- Catches one side of a drone's sliding battery plate and lets go when a thumb pushes it forward.
- Datum: its pivot, a 5.94 mm bush; x outboard, y aft. It turns in a gap 3 mm high under the belly.
- The plate's barb has its catching edge at y 8.5 and ends at x 1. Its neck is at x -2. The plate pulls aft, 45 N in a 10 g knock.
- A spring at y -8 presses outboard at x -7, with 10 N when shut.
- A fixed block stops it when shut, along y -13 at the tail, and after 18 degrees of opening.
- The thumb reaches it from below, outboard of x 20. Nothing may hang more than 4 mm under the gap's sliding parts, where the pack lies.
- Outdoors, gloved hands; 300 a year.

The pull must never open the latch. The hook's face lies at y 8.9, 0.4 mm behind the barb, and overlaps it from x -1 to 1. As the barb ends outboard of the pivot, a load at its tip turns the hook inward. At the hook's inner edge it would turn it outward with 45 N × 1 mm = 45 N·mm, which is less than the spring gives. At 18 degrees the hook's corner has moved out to x 1.8 and clears the barb.

The spring turns it shut with 10 N × 8 mm = 80 N·mm. The thumb pad sits about 24 mm out, so it starts to move at 3 to 4 N. The pad hangs 4 mm down, as far as the pack allows.

The body is 2.8 mm thick and leaves 0.2 mm of play in the gap. The bore is 6 mm, 0.06 mm over the bush. The hook's arm is about 3.4 mm wide, and 45 N acting some 4 mm beside its middle gives about 40 MPa, easy for 7075. It is milled in one piece with its pad and hard anodised, because bore and hook rub.

The part in CadQuery (millimetres):

```python
"""Left pawl. The origin lies on the pivot. The tail takes the spring, the hook the battery plate, and the thumb pad hangs down."""

import cadquery as cq

TRAY_NECK, TRAY_HEAD, TRAY_BARB_Y = 15, 17, -57.5  # the barbs end outboard of the pawls' pivots, so that load shuts the pawls
PAWL_PIVOT = (16, -66)
PAWL_T = 2.8
PAWL_BUSH_D = 6
PAWL_THUMB_H = 4
HOOK_PLAY = 0.4
PAWL_TAIL_Y = -79
PAWL_HEEL = [(4, -4.5), (14, -4)]
PAWL_THUMB = [(23, 3.5, 1), (27.5, 10, 1), (25.5, 16.5, 1), (23, 15.5, 1), (24, 10.5, 2), (21, 5, 1)]
SPRING_Y = -74
SPRING_FITTED = 18


def outline(corners):
    """A polygon through (x, y) or (x, y, corner radius)."""
    points = [corner[:2] for corner in corners]
    sketch = cq.Sketch().polygon([*points, points[0]])
    for x, y, radius in (corner for corner in corners if len(corner) == 3):
        sketch = sketch.reset().vertices(cq.selectors.NearestToPointSelector((x, y, 0))).fillet(radius)
    return sketch.reset()


tail, spring, end = SPRING_FITTED / 2 - PAWL_PIVOT[0], SPRING_Y - PAWL_PIVOT[1], PAWL_TAIL_Y - PAWL_PIVOT[1]
neck, barb, arm = TRAY_NECK - PAWL_PIVOT[0], TRAY_BARB_Y + HOOK_PLAY - PAWL_PIVOT[1], TRAY_HEAD + 0.6 - PAWL_PIVOT[0]
plate = outline([(tail, end, 1), (tail + 3.5, end, 1), (0, -5, 2), PAWL_HEEL[0], (*PAWL_HEEL[1], 3), *PAWL_THUMB[:4], (20, 7, 3), (6.2, 4, 2),
                 (5.8, barb + 5.5, 1), (2.5, barb + 5.5), (neck, barb + 1.2), (neck, barb), (arm + 1, barb, 1.05), (arm + 1, 4.3, 1.05), (-4.3, 4.3, 3), (-4.3, -2.5, 2), (tail, spring + 3, 1)])
plate = plate.circle(PAWL_BUSH_D / 2, mode="s")

pawl = cq.Workplane("XY").placeSketch(plate).extrude(PAWL_T)
thumb = cq.Workplane("XY").placeSketch(outline(PAWL_THUMB)).extrude(-PAWL_THUMB_H)

result = pawl.union(thumb)
```
